Over the terminals of a robot's two-cell battery goes a guard that keeps a dropped tool from bridging them; it must meet V-0, come off for service, and is needed 2,000 times a year. The terminals sit in a shroud whose front rim is 17 mm out, beyond all bolts and lugs. Taking the pack's middle at chassis level as datum (across, up), one walled bay runs from −56 to −17 mm and 25 mm up, another from 29 to 65 mm and 47 mm up, a further terminal stands open at (−42, 35), and two bosses for 2.9 mm tapping screws lie at (±21, 39). A 7 mm cable leaves the first bay sideways and needs the space between the bays.

The shroud's rim and bosses end in one plane, so the cover can be flat. It is cut from 1.5 mm flame-retardant polycarbonate sheet on a steel-rule die. That needs no mould, and the sheet is tough enough for rough handling.

It spans the full 121 mm from bay to bay and reaches 47 mm up. It thus covers the open terminal above the first bay as well.

Between the bays an opening runs up from the lower edge, 42 mm wide, and lets the cable out. It stops 2 mm short of the bay on each side, so both bay walls stay covered. Above it a strip 16 mm high joins the two halves, and the two screws pass through at that height, in 3.2 mm holes.

The lower edge stays 0.5 mm off the chassis. All corners are rounded to 3 mm, so none starts a crack.

The part in FreeCAD (millimetres):

```python
"""Pole cover. x counts from the pack's middle, y from the ground under the robot, 19 mm below chassis level; z = 0 lies on the shroud's rim."""

import FreeCAD as App
import Part
from FreeCAD import Vector

COVER_T = 1.5
CHASSIS_Z = 16
CHASSIS_T = 3
BASE_Z = CHASSIS_Z + CHASSIS_T
SHROUD_TOP = 66
PLUS_WELL, LINK_WELL, WELL_R = (-56, -17, 44), (29, 65, SHROUD_TOP), 3  # from, to and top
POLE_COVER_SCREWS, POLE_COVER_GAP = [(-21, 58), (21, 58)], (-15, 27, 50)  # the gap lets the plus lead out

start, end, top = POLE_COVER_GAP
low = BASE_Z + 0.5
points = [
    (PLUS_WELL[0], low),
    (start, low),
    (start, top),
    (end, top),
    (end, low),
    (LINK_WELL[1], low),
    (LINK_WELL[1], SHROUD_TOP),
    (PLUS_WELL[0], SHROUD_TOP),
]
face = Part.Face(Part.makePolygon([Vector(x, y, 0) for x, y in points + points[:1]]))
plate = face.extrude(Vector(0, 0, COVER_T))
plate = plate.makeFillet(WELL_R, [e for e in plate.Edges if e.BoundBox.ZLength > COVER_T / 2])
for x, y in POLE_COVER_SCREWS:
    plate = plate.cut(Part.makeCylinder(1.6, COVER_T + 2, Vector(x, y, -1)))

result = plate
Part.show(result)
```
